- Datum: the plane where the lid rests on the dish, z up, at the lid's centre.
- The part is the visible upper skin of an oval, foam-filled lid.
- Below lies an under skin that rises to z = 17.4; at least 8 mm of foam goes between. Its flange, z = 0.5 to 0.9, ends on an oval of 399.8 × 299.8 mm and must be held all round.
- Fixed grips stand on an oval of 404 × 304 mm; the lid passes inside with 1 mm of play.
- Spring tongues at both ends press on the rim, whose crest must lie at z = 2.2, 1.1 mm inside the edge.
- A handle stands at z = 34.5 on feet at x = ±73 to ±83, y = ±11, with M4 screws at x = ±78. Its underside is 24 mm above its feet at the middle and 21 mm at x = ±40. Fingers need 22 mm over that length.
- The handle may be pulled up with 80 N.
- 50,000 a year.

The handle alone leaves 21 mm at x = ±40, so the crown needs a hollow. An oval recess, 144 × 62 mm and 8 mm deep, gives about 25 mm there and still leaves 8.6 mm of foam. Round it the crown stays flat, so that both feet bear fully.

The skin is stainless 304, 0.5 mm thick: drawn, restruck for the recess and a small step, then trimmed and buffed. The 4.5 mm screw holes are pierced after the draw, so that it cannot distort them.

The skirt leans in by 0.5 mm towards a 5 mm shoulder, and a low dome rises from the step to the crown.

The rim is rolled round the under skin's flange after foaming. Its outer fold stands up as a bead to z = 2.2 for the tongues, while the flat part below is the lid's seat. The fold strains the sheet by 0.25 / 0.8 = 31%, close to the tightest I would roll.

The model, in CadQuery:

```python
"""Lid top. With flange: not yet hemmed, and standing out that far."""

from math import atan2, tan
import cadquery as cq

HALF_LENGTH = 195
HALF_WIDTH = 145
OUTER_T, INNER_T = 0.5, 0.4  # sheet of shell and lid top, and of liner and under skin
RIM = 6
BEAD = 2.2  # each rim is hemmed in a round bead: the body's hangs down, the lid's stands up
HEM, BEAD_FOOT, BEAD_CROWN = 3.5, 2.6, 1.5  # from the edge to the end of the fold, and to both ends of the bead's slope
FOLD = RIM - HEM + 0.3  # where the flat of a hemmed flange ends
OVERRUN = 30  # forms run on this far past the sheet
LID_HEM = 2 * OUTER_T + INNER_T
SKIRT, SKIRT_TOP, SKIRT_H = -1, -1.5, 14.5
SKIRT_R, SHOULDER_R = 1, 5
STEP, STEP_Z, STEP_H, STEP_R = -20, 20.5, 2, 1
LAND, LAND_Z = (85, 42), 34.5  # flat crown on which the handle stands
RECESS, RECESS_R = (72, 31), 3
RECESS_DEPTH = 8
HANDLE_LENGTH = 166
HANDLE_FOOT = 10
SCREW_X = (HANDLE_LENGTH - HANDLE_FOOT) / 2
SCREW_HOLE = 4.5


def oval(grow):
    return HALF_LENGTH + grow, HALF_WIDTH + grow


def lofted(rows, ruled=True):
    """A solid through ovals, each a half length, a half width and a height."""
    ovals = [cq.Workplane(origin=(0, 0, z)).ellipse(a, b).val() for a, b, z in rows]
    return cq.Workplane(obj=cq.Solid.makeLoft(ovals, ruled))


def ring(part, grow, z):
    """The oval edge of that size at that height."""
    start = cq.Vector(HALF_LENGTH + grow, 0, z)
    return part.edges().filter(lambda e: e.IsClosed()).sort(lambda e: (e.startPoint() - start).Length).first()


def hem_line(t, held_t):
    """Middle line of a sheet of thickness t that is folded round a flange of thickness held_t, from the rim's edge on the seat.

    Given as the ends of its straights, each a point and a direction; arcs join the straights.
    """
    low, neck, crown = t / 2, 1.5 * t + held_t, BEAD - t / 2
    corners = (-HEM, low), (-low, low), (-low, crown), (-BEAD_CROWN, crown), (-BEAD_FOOT, neck), (-HEM, neck)
    corners = [cq.Vector(*corner) for corner in corners]
    radius = (BEAD - t) / 2 - 0.05
    ways = [(b - a).normalized() for a, b in zip(corners, corners[1:])]
    line = [(corners[0], ways[0])]
    for corner, before, after in zip(corners[1:], ways, ways[1:]):
        setback = radius * tan(before.getAngle(after) / 2)
        line += [(corner - before * setback, before), (corner + after * setback, after)]
    return line + [(corners[-1], ways[-1])]


def hem(t, held_t):
    """The hem all round, with its bead standing up from the seat."""
    line = hem_line(t, held_t)
    normal = cq.Vector(0, 0, 1)
    outside = [point + way.cross(normal) * (t / 2) for point, way in line]
    inside = [point - way.cross(normal) * (t / 2) for point, way in reversed(line)]
    section = cq.Workplane("XZ", origin=(HALF_LENGTH + RIM, 0, 0)).moveTo(inside[-1].x, inside[-1].y)
    for side in (outside, inside):
        section = section.lineTo(side[0].x, side[0].y)
        for start, end in zip(side[1:-1:2], side[2:-1:2]):
            section = section.lineTo(start.x, start.y).tangentArcPoint(end, relative=False)
        section = section.lineTo(side[-1].x, side[-1].y)
    return section.close().sweep(cq.Workplane().ellipse(*oval(RIM)), isFrenet=True)


def top_form(t, flange):
    step, step_z, crown = STEP - STEP_H - t / 2, STEP_Z + STEP_H - t, LAND_Z - t
    inset = t * tan(atan2(SKIRT_H - LID_HEM, SKIRT - SKIRT_TOP) / 2)  # keeps the leaning skirt at one thickness
    wall = [(SKIRT - inset, LID_HEM - t), (SKIRT_TOP - inset, SKIRT_H - t), (STEP - t / 2, STEP_Z - t), (step, step_z)]
    dome = [(*(a + s * (b - a) for a, b in zip(LAND, oval(step))), crown - s * s * (crown - step_z)) for s in (1, 0.75, 0.5, 0.25, 0)]
    ball = (RECESS[1] ** 2 + RECESS_DEPTH**2) / (2 * RECESS_DEPTH)  # radius of the recess across the lid
    half_length = ball * RECESS[0] / RECESS[1] + t
    recess = (
        cq.Workplane("XZ")
        .moveTo(half_length, 0)
        .ellipseArc(half_length, ball + t, 0, 180)
        .close()
        .revolve(360, (0, 0, 0), (1, 0, 0))
        .translate((0, 0, LAND_Z - RECESS_DEPTH + ball))
    )
    part = (
        cq.Workplane(origin=(0, 0, -OVERRUN))
        .ellipse(*oval(flange))
        .extrude(OVERRUN + LID_HEM - t)
        .union(lofted([(*oval(grow), z) for grow, z in wall]))
        .union(lofted(dome, ruled=False))
        .cut(recess)
    )
    for corner, radius in zip(wall, (SKIRT_R + t, SHOULDER_R - t, STEP_R + t, STEP_R + OUTER_T - t)):
        part = ring(part, *corner).fillet(radius)
    recess_edges = part.faces(">Z").val().innerWires()[0].Edges()
    return part.newObject(recess_edges).fillet(RECESS_R - t)


flange = None

part = top_form(0, flange or FOLD).cut(top_form(OUTER_T, 2 * RIM))
if not flange:
    part = part.union(hem(OUTER_T, INNER_T))

result = (
    part.copyWorkplane(cq.Workplane(origin=(0, 0, LAND_Z)))
    .rarray(2 * SCREW_X, 1, 2, 1)
    .hole(SCREW_HOLE, 2 * OUTER_T)
)
```
